Housing for the two-stage planetary gear of an electric screwdriver. Stations in mm run rearward from its mounting face.

- Mounting plate: M4 screws at (-17, 0) and (15.5, ±15.5); 4 mm dowel at (17, 0).
- Bearing retainer: M26 x 1, at 0 to 5.2.
- Front bearing, 24 outside: 10 to 16; takes 290 N rearward.
- Output shaft, 15 across, turns behind it.
- Rear bearing's plate, 34.95 across: 64 to 77.5, held by four radial 3 mm pins at 75.
- Ring gear, up to 34.95 across: 78 to 113. Its three lugs, 7.95 wide and 38.8 across, follow to 117.4, at 105, 225 and 345 degrees.
- Motor shield, 34.95 across: 117.5 to 131.
- Motor housing, bore 39, slides over 111 to 131; four M3 screws at 121, at 15, 75, 135 and 315 degrees.
- A flat lead leaves at 45 degrees, behind 113.
- Pin wrench, to hold the housing: four 4 mm holes at 22, a quarter turn apart.
- Peak torque 35 N m, of which the lugs bring 33.
- Greased; 300 needed yearly.

The shaft bearings, ring gear and motor shield must share one axis, so the housing is one piece, turned and bored from 42CrMo4 bar and nickel plated.

- The 35 mm bore takes bearing plate, ring gear and shield in turn from the rear. The front bearing goes in from the front, against a 21 mm shoulder that carries the thrust.
- The wall round the gears is 2 mm. Three 8 mm slots through it hold the lugs: 33 N m on three lugs at 18.4 mm radius is about 600 N each, or 72 MPa on 1.9 x 4.4 mm. Steel suits such thin, repeatedly loaded flanks.
- The slots run out at the rear end, so the ring gear slides straight in. A fourth, 5 mm wide, passes the lead.
- The lugs rest on the front ends of their slots, at 113. A milling cutter leaves round corners there: even a 1.5 mm one would hold the square lugs 0.56 mm off, and they have only 0.1 mm of play before the shield. So at each corner a pocket, 2 mm wide, runs 1 mm further forward. This leaves the flanks whole and a seat 4 mm wide, and the motor housing covers the pockets.
- The neck narrows to 29 mm round a 23 mm bore. At 35 N m it sees 12 MPa of shear.
- The 9 mm flange is round on one side and square on the other, to reach the two corner screws.

The model, in build123d:

```python
"""Gear housing. The mounting face is at z = 0 of the solid, and at 388 in the stations below (names ending in _Z)."""

from dataclasses import dataclass
from math import cos, radians, sin, tan
from build123d import *

Z = Vector(0, 0, 1)
SLIP = 0.05  # comes off a shaft that slides into its bore
PRESS = 0.02
LEAD_IN = 0.3  # chamfer at the mouth of a reamed or tapped hole
PITCH = {2: 0.4, 2.5: 0.45, 3: 0.5, 4: 0.7, 5: 0.8, 6: 1, 8: 1.25}


def C(size):
    return "chamfer", size


def R(size):
    return "radius", size


class Turned:
    """A turned shape: (diameter, station, edge) along its outside and its bore, front to rear. Its origin is its front face."""

    def __init__(self, outside, bore=()):
        self.z, self.length = outside[0][1], outside[-1][1] - outside[0][1]
        self.outside = [(d, z - self.z, *edge) for d, z, *edge in outside]
        self.bore = [(d, z - self.z, *edge) for d, z, *edge in bore] or [(0, 0), (0, self.length)]


@dataclass
class Holes:
    """Like holes. at: (mouth, way in) of each; kind: drill, flat, ream or tap; depth: of the full diameter or thread."""

    name: str
    kind: str
    d: float
    at: list
    depth: float
    through: bool = False
    counterbore: tuple = None
    countersink: float = None
    pitch: float = None
    point: float = 140

    def __post_init__(self):
        self.at = [(Vector(p), Vector(way).normalized()) for p, way in self.at]
        if self.kind == "tap":
            self.pitch = self.pitch or PITCH[self.d]
        self.drill_d = {"tap": round((self.d - (self.pitch or 0)) * 20) / 20, "ream": round(self.d - 0.2, 1)}.get(self.kind, self.d)
        self.drill_depth = self.depth + (0 if self.through else {"tap": 2 * (self.pitch or 0), "ream": 0.6}.get(self.kind, 0))
        lead_in = self.d + 2 * LEAD_IN if self.kind in ("ream", "tap") and not self.counterbore else 0
        self.mouth = lead_in if self.countersink is None else self.countersink


def along(way, *points):
    return [(p, way) for p in points]


def polar(radius, angle, z=0):
    return Vector(radius * cos(radians(angle)), radius * sin(radians(angle)), z)


def radial(radius, angles, *heights):
    return [(polar(radius, a, z), polar(-1, a)) for a in angles for z in heights]


def point_of(d, angle=140):
    """Length of a drill's point."""
    return d / 2 / tan(radians(angle / 2))


CARRIAGE_Z = 371
PLATE_T = 17
PILOT_D = 26
FLANGE_SCREWS = [(-17, 0), (15.5, -15.5), (15.5, 15.5)]
FLANGE_PIN = (17, 0)
FLANGE_Z, FLANGE_T, FLANGE_R, FLANGE_BLANK_D = CARRIAGE_Z + PLATE_T, 9, 20.5, 56
GEARCASE_D, DRIVER_D, SEAM_Z = 39, 44, 499
QUARTERS, PIN_WRENCH_Z, CASE_PIN_Z = (0, 90, 180, 270), 410, 463
SEAM_SCREW_Z, SEAM_SCREW_ANGLES = 509, (15, 75, 135, 315)  # the motor housing is pushed on without turning, so the flat lead stays straight
B6901 = (12, 24, 6)
FRONT_BEARING_Z = 398
NECK_BORE, NECK_BORE_Z = 23, (406, 441)
GEAR_BORE = 35
BEARING_PLATE_Z = 452
GEARCASE_END_Z = 519
CAGE_D = 27.5
RING_LUG_Z = 501
RING_LUG_W = 8
RING_LUG_ANGLES = (105, 225, 345)
LUG_RELIEF_W, LUG_RELIEF_L, LUG_RELIEF_R = 2, 1, 0.75  # pockets at the front corners of the lugs' slots, for a 1.5 mm cutter
LEAD_ANGLE = 45
LEAD_SLOT_W = 5


def half_section(shape):
    corners = shape.outside + shape.bore[::-1]
    with BuildSketch(Plane.XZ) as section:
        Polygon(*[(d / 2, z) for d, z, *_ in corners][::-1 if shape.outside[0][0] < shape.bore[0][0] else 1], align=None)
        for d, z, *edge in corners:
            for kind, size in edge:
                (chamfer if kind == "chamfer" else fillet)(section.vertices().sort_by_distance((d / 2, z, 0))[0], size)
    return section.sketch


def drill(*groups):
    """Cuts each group of holes into the part being built."""
    for h in groups:
        wall = [(h.d, -0.5)]
        if h.mouth:
            wall = [(h.mouth, -0.5), (h.mouth, 0), (h.d, (h.mouth - h.d) / 2)]
        if h.counterbore:
            wall = [(h.counterbore[0], -0.5), h.counterbore, (h.d, h.counterbore[1])]
        wall.append((h.d, h.depth + 0.5 * h.through))
        if h.drill_depth > h.depth:
            wall += [(h.drill_d, h.depth), (h.drill_d, h.drill_depth)]
        tip = wall[-1][1] + (0 if h.through or h.kind == "flat" else point_of(h.drill_d, h.point))
        with BuildPart(mode=Mode.PRIVATE) as cutter:
            with BuildSketch(Plane.XZ):
                Polygon((0, -0.5), *[(d / 2, z) for d, z in wall], (0, tip), align=None)
            revolve(axis=Axis.Z)
        with Locations(*[Plane(p, z_dir=way).location for p, way in h.at]):
            add(cutter.part, mode=Mode.SUBTRACT)


def cut_slot(angle, width, floor, start, end):
    """A slot along a ring's rim."""
    with Locations((0, 0, start)), PolarLocations(floor, 1, start_angle=angle):
        Box(DRIVER_D / 2, width, end - start, align=(Align.MIN, Align.CENTER, Align.MIN), mode=Mode.SUBTRACT)


def cut_lug_slot(angle, start, end):
    """A slot for a lug, which rests on the slot's front end between two relieved corners."""
    side, seat, front = RING_LUG_W / 2, RING_LUG_W / 2 - LUG_RELIEF_W, start - LUG_RELIEF_L
    with BuildSketch(Plane(polar(CAGE_D / 2, angle), x_dir=polar(1, angle + 90), z_dir=polar(1, angle))) as slot:
        Polygon((-side, front), (-seat, front), (-seat, start), (seat, start), (seat, front), (side, front), (side, end), (-side, end), align=None)
        fillet(slot.vertices().group_by(Axis.Y)[0], LUG_RELIEF_R)
    extrude(slot.sketch, DRIVER_D / 2, dir=polar(1, angle), mode=Mode.SUBTRACT)


RING_THREAD_Z, FRONT_SEAT_Z = FLANGE_Z + 6, FRONT_BEARING_Z + B6901[2]
GEAR_HOUSING = Turned(
    [(FLANGE_BLANK_D, FLANGE_Z), (FLANGE_BLANK_D, FLANGE_Z + FLANGE_T), (34, FLANGE_Z + FLANGE_T), (34, 408, R(15)), (29, 416, R(15)), (29, 433.5), (GEARCASE_D, 447.5, R(40)),
     (GEARCASE_D, SEAM_Z), (GEARCASE_D - SLIP, SEAM_Z + 0.5), (GEARCASE_D - SLIP, GEARCASE_END_Z, C(0.5))],
    [(PILOT_D, FLANGE_Z), (PILOT_D, RING_THREAD_Z), (PILOT_D - 1, RING_THREAD_Z), (PILOT_D - 1, RING_THREAD_Z + 2), (B6901[1], RING_THREAD_Z + 2.5), (B6901[1], FRONT_SEAT_Z), (21, FRONT_SEAT_Z),
     (21, NECK_BORE_Z[0]), *[(NECK_BORE, z) for z in NECK_BORE_Z], (32.5, BEARING_PLATE_Z), (GEAR_BORE, BEARING_PLATE_Z), (GEAR_BORE, GEARCASE_END_Z, C(0.3))])
GEAR_HOUSING_HOLES = [
    Holes("flange screws", "tap", 4, along(Z, *[(*p, 0) for p in FLANGE_SCREWS]), FLANGE_T, True),
    Holes("flange dowel", "ream", 4 - PRESS, along(Z, (*FLANGE_PIN, 0)), 5),
    Holes("pin wrench", "drill", 4, radial(17, QUARTERS, PIN_WRENCH_Z - FLANGE_Z), 2, point=118),
    Holes("case pins", "drill", 3, radial(GEARCASE_D / 2, QUARTERS, CASE_PIN_Z - FLANGE_Z), 2.1, True),
    Holes("seam screws", "drill", 3.2, radial(GEARCASE_D / 2, SEAM_SCREW_ANGLES, SEAM_SCREW_Z - FLANGE_Z), 2.1, True),
]
SLOT_ENDS = RING_LUG_Z - FLANGE_Z, GEAR_HOUSING.length  # of the slots under the motor housing

with BuildPart() as housing:
    revolve(half_section(GEAR_HOUSING), Axis.Z)
    with BuildSketch() as flange:
        Circle(FLANGE_R)
        Rectangle(FLANGE_R, 2 * FLANGE_R, align=(Align.MIN, Align.CENTER))
        fillet(flange.vertices().group_by(Axis.X)[-1], 4)
    with BuildSketch():
        Circle(FLANGE_BLANK_D)
        add(flange.sketch, mode=Mode.SUBTRACT)
    extrude(housing.pending_faces[-1], FLANGE_T, mode=Mode.SUBTRACT)
    for angle in RING_LUG_ANGLES:
        cut_lug_slot(angle, *SLOT_ENDS)
    cut_slot(LEAD_ANGLE, LEAD_SLOT_W, CAGE_D / 2, *SLOT_ENDS)
    drill(*GEAR_HOUSING_HOLES)

result = housing.part
```
